- Job: stands under one leg of a robot's pedestal and ties it to a concrete hall floor.
- Datum: the leg's axis. The leg is a 100 mm square steel tube with a 6 mm wall, standing upright on the middle of the part. The lowest rail between the legs is welded to it with its middle 400 mm above the floor.
- Four M20 studs are bonded into the floor first, at the corners of a 156 mm square about that axis. Their washers are 37 mm across.
- Estimated worst loads, when the robot runs into its stop: 25 kN up, 32 kN down, 20 kN sideways.
- Dusty indoor floor; people walk past it.
- 1,200 a year.

The plate must spread the leg's load and reach four studs outside the tube. It is mild steel S235, which welds well to the leg, and is laser cut with its holes in one pass.

At 220 mm square it leaves 13.5 mm beyond the washers, and from the downward load alone the floor sees 32,000 / 48,400 = 0.7 MPa. The washers stay 9.5 mm clear of the tube's faces, enough for a weld.

Lifting bends the plate at the leg's face. Two studs pull 12.5 kN on a 28 mm lever; with 220 × 20 mm of section that gives 24 MPa. The sideways load bends the leg as well. If the foot took all of that up to the rail, 20 kN × 400 mm = 8 kN m, two studs 156 mm from the other pair would pull 51 kN more. Together 64 kN on the same lever give 122 MPa. When the leg is pressed down instead, the floor pushes back under the other pair with 16 + 51 = 67 kN. Over the plate's outer 64 mm that is 67,000 / (64 × 220) = 4.8 MPa, where C20/25 concrete bears over 10 MPa, and on the same lever it gives 128 MPa in the plate. That is little over half of the 225 MPa at which S235 of this thickness yields, so the foot stays stiff.

The 22 mm holes let each stud stand 1 mm off in any direction, so a template drilled to match the welded pedestal must hold the studs while their resin sets. Corners are rounded to 15 mm for passing feet.

CAD program (CadQuery, mm):

```python
"""Foot plate."""

import cadquery as cq


def corners(u, v, centre=(0, 0)):
    return [(centre[0] + i * u, centre[1] + j * v) for i, j in ((1, 1), (-1, 1), (-1, -1), (1, -1))]


FOOT, FOOT_THICK, ANCHOR_HOLE = 220, 20, 22
ANCHORS = corners(78, 78)

result = (
    cq.Workplane("XY")
    .box(FOOT, FOOT, FOOT_THICK, centered=(True, True, False))
    .edges("|Z")
    .fillet(15)
    .faces(">Z")
    .workplane(origin=(0, 0, FOOT_THICK))
    .pushPoints(ANCHORS)
    .hole(ANCHOR_HOLE)
)
```
